- Magnet body of a spring-applied brake in a motor; it pulls a steel armature off a friction disc.
- Datum: rear face, z forward; mm.
- Behind: an end casting with a pilot 41 across, 2.4 high; three M4 screws on a 64 circle at 30, 150, 270 degrees.
- A 35 mm bearing reaches z = 2.5 and needs 0.8 of float; a spinning washer, 21 across, reaches z = 4. Drawn aft, the body must pull both off their 15 mm seat; in front of them the shaft is 17 mm.
- In front: three M4 screws on a 68 circle at 20, 140, 260 degrees.
- Six springs, 5 across, 294 N in all.
- Coil: 1050 turns of 0.29 wire, 13 W; its socket, 5 x 7, at radius 33.3, 51 degrees.
- Lead ducts pass outside radius 29.7, from 66 to 119 degrees.
- Room: bore 81, length 23.5.
- 10,000 a year.

Flux must rise and fall easily, so the body is pure sintered iron. Pressing also forms the coil groove and the lead slot. Both faces are ground, as one is the pole face.

It is 78 across and 22.5 long. The groove runs from 42 to 58 and is 14.5 deep, enough for 1050 turns. Springs sit in six pockets 13 deep in the inner pole, on a 33 circle, so they take nothing from the outer one.

The rear recess is 41 across and 3.6 deep: it centres on the pilot and leaves 1.1 in front of the bearing. A second step, 23 across and 4.9 deep, clears the spinning washer by 0.9. The washer moves with the bearing, so it needs the float of 0.8 as well; with a gap of 0.6 it would rub on the body 0.2 too soon. The bearing has the larger gap, so the body, drawn aft, meets the washer first. The bore of 19 clears the shaft but not the washer, so the body works as its own puller.

For the ducts the rim is cut back to radius 28 over 60 degrees. That opens the coil groove there and costs a sixth of the outer pole.

The part in build123d (millimetres):

```python
"""Brake body."""

import math
from build123d import *

LEAD_IN = 0.5
PITCH = {2.5: 0.45, 3: 0.5, 4: 0.7, 5: 0.8}
FLANGE_T = 9.9
HOUSING_L = 137.1
SPIGOT_L = 5
BELL_Z = -FLANGE_T - HOUSING_L
REAR_BEARING = (15, 35, 11)
REAR_BEARING_Z = -150.5
SUPPORT_WASHER = (15.05, 21, 1.5)
LEAD_CIRCLE = 33.3
BRAKE_WAY = (51, 7, 2.5)
SOCKET_T = 5
BRAKE_D = 78
BRAKE_BORE = 19
BRAKE_L = 22.5
BRAKE_PILOT_D = 41
BEARING_GAP = 1.1  # more than the washer's, so that the body, drawn aft, meets the washer first
PULLER_D, PULLER_GAP = 23, 0.9  # the bearing's float of 0.8, and 0.1 over; drawn aft, the body takes the bearing off by the support washer and the inner ring
COIL_GROOVE = (42, 58, 14.5)  # inside, outside, depth
BRAKE_CIRCLE, BRAKE_SCREW_ANGLES, BRAKE_THREAD, BRAKE_DRILL = 68, (20, 140, 260), 10.2, 12.3
MOUNT_CIRCLE, MOUNT_ANGLES, MOUNT_THREAD, MOUNT_DRILL = 64, (30, 150, 270), 8.2, 10.3
RELIEF_R = 29
RELIEF_MIDDLE = 92.5
RELIEF_ANGLE = 60
LEAD_SLOT_W = 4.2
SPRINGS = 6
SPRING_CIRCLE = 33
SPRING_POCKET = 5.3
SPRING_DEPTH = 13
BRAKE_Z = BELL_Z + SPIGOT_L
REAR_SEAT_Z = REAR_BEARING_Z + REAR_BEARING[2]
REAR_SHOULDER_Z = REAR_SEAT_Z + SUPPORT_WASHER[2]
BRAKE_RECESS = REAR_SEAT_Z + BEARING_GAP - BRAKE_Z
PULLER_RECESS = REAR_SHOULDER_Z + PULLER_GAP - BRAKE_Z
UP = (Align.CENTER, Align.CENTER, Align.MIN)


def polar(r, angle):
    return r * math.cos(math.radians(angle)), r * math.sin(math.radians(angle))


def outline(corners, plane=Plane.XY):
    """A sketch through corners (x, y) or (x, y, radius)."""
    with BuildSketch(plane) as sketch:
        Polygon(*[c[:2] for c in corners], align=None)
        for radius in sorted({c[2] for c in corners if len(c) > 2}):
            places = [c[:2] for c in corners if c[2:] == (radius,)]
            fillet([v for v in sketch.vertices() if any(math.dist((v.X, v.Y), p) < 1e-6 for p in places)], radius)
    return sketch.sketch


def half_section(corners):
    """A sketch of corners (radius, z), to be revolved about z."""
    return outline(corners, Plane.XZ)


def sectors(inner, outer, angle, first, z, corner=1.5, count=4):
    """A sketch of ring sectors with round corners, evenly spaced."""
    with BuildSketch(Plane.XY.offset(z)) as sketch:
        for k in range(count):
            middle = first + k * 360 / count
            Polygon((0, 0), polar(2 * outer, middle - angle / 2), polar(2 * outer, middle + angle / 2), align=None)
        Circle(outer, mode=Mode.INTERSECT)
        Circle(inner, mode=Mode.SUBTRACT)
        fillet(sketch.vertices(), corner)
    return sketch.sketch


def tapped_holes(d, thread, drill):
    Hole(d / 2, thread)
    Hole((d - PITCH[d]) / 2, drill)


def from_behind(z, places):
    """Locations on a face that looks toward -z."""
    return Locations(*[Location((x, y, z), (180, 0, 0)) for x, y in places])


BRAKE_SCREWS = [polar(BRAKE_CIRCLE / 2, a) for a in BRAKE_SCREW_ANGLES]
MOUNT_SCREWS = [polar(MOUNT_CIRCLE / 2, a) for a in MOUNT_ANGLES]
SPRING_PLACES = [polar(SPRING_CIRCLE / 2, k * 360 / SPRINGS) for k in range(SPRINGS)]


def tube(outside, inside, length):
    with BuildPart() as part:
        Cylinder(outside / 2, length, align=UP)
        Hole(inside / 2)
    return part.part


def brake_body_section():
    """The relief, and the socket's seat with the slot for the coil's leads; both are open to the coil's groove from the pole face down."""
    floor = RELIEF_R - 1
    with BuildSketch() as sketch:
        Circle(BRAKE_D / 2)
        add(sectors(floor, BRAKE_D, RELIEF_ANGLE, RELIEF_MIDDLE, 0, 0.8, 1), mode=Mode.SUBTRACT)
        for start, width in ((floor, LEAD_SLOT_W), (LEAD_CIRCLE - SOCKET_T / 2 - 0.05, BRAKE_WAY[1] + 0.1)):
            with PolarLocations(start, 1, BRAKE_WAY[0]):
                RectangleRounded(BRAKE_D, width, 0.5, align=(Align.MIN, Align.CENTER), mode=Mode.SUBTRACT)
        fillet([v for v in sketch.vertices() if math.hypot(v.X, v.Y) > BRAKE_D / 2 - 0.01 and abs(v.Y) > 1], 1)
    return sketch.sketch


def brake_recess_corners():
    """(radius, z): the seat for the bell's pilot, and the step that clears the support washer."""
    pilot, step = BRAKE_PILOT_D / 2, PULLER_D / 2
    return [(pilot + LEAD_IN, 0), (pilot, LEAD_IN), (pilot, BRAKE_RECESS), (step, BRAKE_RECESS), (step, PULLER_RECESS)]


inside, outside, depth = COIL_GROOVE
with BuildPart() as body:
    extrude(brake_body_section(), amount=BRAKE_L)
    revolve(half_section([(0, 0), *brake_recess_corners(), (0, PULLER_RECESS)]), Axis.Z, mode=Mode.SUBTRACT)
    Hole(BRAKE_BORE / 2)
    with Locations((0, 0, BRAKE_L - depth)):
        add(tube(outside, inside, depth), mode=Mode.SUBTRACT)
    with Locations(*[(x, y, BRAKE_L) for x, y in BRAKE_SCREWS]):
        tapped_holes(4, BRAKE_THREAD, BRAKE_DRILL)
    with from_behind(0, MOUNT_SCREWS):
        tapped_holes(4, MOUNT_THREAD, MOUNT_DRILL)
    with Locations(*[(x, y, BRAKE_L) for x, y in SPRING_PLACES]):
        Hole(SPRING_POCKET / 2, SPRING_DEPTH)

result = body.part
```
